An exoskeleton's thigh must grow by 90 mm, in steps of 15, to suit different wearers. This is the lower, moving half; it carries the knee.

Datum: the upper of two M5 bolts, 30 mm apart, that hold the part to the fixed bar above. The bolts thread into that bar, which lies on the wearer's side.

- Hinge blocks end 100 mm above the datum. The part must stay below them at every setting.
- The knee's mounting wedge lies on the outer face, held by four M5 screws on a 16 × 16 mm square. Its upper pair is 72 mm below the datum at the shortest setting and 162 mm at the longest.
- Nothing may stand proud towards the leg at those four screws.

The knee drive bends the part in its plane with 13.5 N m. Two are needed a year.

I choose a plain strip of 6061-T6, 6 mm thick and 32 mm wide, laser cut and then drilled and countersunk in a jig. Bending in its plane at the upper pair of countersunk holes gives about 13,500/680 = 20 MPa, so the knee's torque is no problem.

The adjustment is a centre row of 5.5 mm clearance holes at 15 mm pitch. The longest setting uses the first and third holes, the shortest the seventh and ninth. That makes seven settings over 90 mm. The row has eleven holes in all.

The top edge is 8 mm above the first hole. At the shortest setting it stands 98 mm above the upper bolt, 2 mm short of the hinge blocks. The strip is 195 mm long and ends 9 mm below the lower wedge screws.

Those four screws are countersunk from the wearer's side, so their heads are flush towards the leg.

The part in build123d (millimetres):

```python
"""Thigh extension.

x points toward the leg and z up. z = 0 lies 153 mm above the datum, the upper bolt, which is in the fifth hole of the row as drawn.
"""

from build123d import *

X = Vector(1, 0, 0)
PLATE = 6
CLEAR = {3: 3.4, 4: 4.5, 5: 5.5, 6: 6.6, 8: 9}
SUNK_HEAD = 2.24  # ISO 10642 head, in thread diameters
HOLE_PITCH = 15
KNUCKLE_T = 14
THIGH_BAR_X = KNUCKLE_T / 2
THIGH_HOLES = [(0, -63 - HOLE_PITCH * k) for k in range(9)]
EXTENSION_W, EXTENSION_TOP, EXTENSION_END = 32, -85, -280
EXTENSION_HOLES = [(0, THIGH_HOLES[2][1] - HOLE_PITCH * k) for k in range(11)]
WEDGE_HOLES = [(y, z) for y in (-8, 8) for z in (-271, -255)]  # square to the thigh extension


def aim(point, axis):
    """A place whose z points along the axis."""
    return Plane(origin=point, z_dir=axis).location


def spots(normal, level, points):
    """Places on the face at that level which looks along the normal; points give the other two coordinates."""
    k = [abs(v) for v in normal].index(1)
    return [aim((*p[:k], level, *p[k:]), normal) for p in points]


def side(x):
    return Plane.YZ.offset(x)


def lathed(profile, axis=Axis.Z):
    """The solid of revolution of (radius, height) corners."""
    with BuildPart() as part:
        with BuildSketch(Plane.XZ if axis == Axis.Z else Plane.XY):
            Polygon(*(profile if axis == Axis.Z else [p[::-1] for p in profile]), align=None)
        revolve(axis=axis)
    return part.part


def cut(places, profile):
    tool = lathed([(0, 0), *profile, (0, profile[-1][1])] if profile[-1][0] else [(0, 0), *profile])
    with Locations(*places):
        add(tool, mode=Mode.SUBTRACT)


def hole(places, d, depth, lead=0):
    cut(places, [(d / 2 + lead, 0), (d / 2, -lead), (d / 2, -depth)] if lead else [(d / 2, 0), (d / 2, -depth)])


def sunk(places, m, depth):
    head, bore = SUNK_HEAD * m / 2, CLEAR[m] / 2
    cut(places, [(head, 0), (bore, bore - head), (bore, -depth)])


with BuildPart() as bar:
    with BuildSketch(side(THIGH_BAR_X - PLATE)):
        with Locations((0, EXTENSION_TOP)):
            RectangleRounded(EXTENSION_W, EXTENSION_TOP - EXTENSION_END, 3, align=(Align.CENTER, Align.MAX))
    extrude(amount=PLATE)
    hole(spots(-X, THIGH_BAR_X - PLATE, EXTENSION_HOLES), CLEAR[5], PLATE)
    sunk(spots(X, THIGH_BAR_X, WEDGE_HOLES), 5, PLATE)

result = bar.part
```
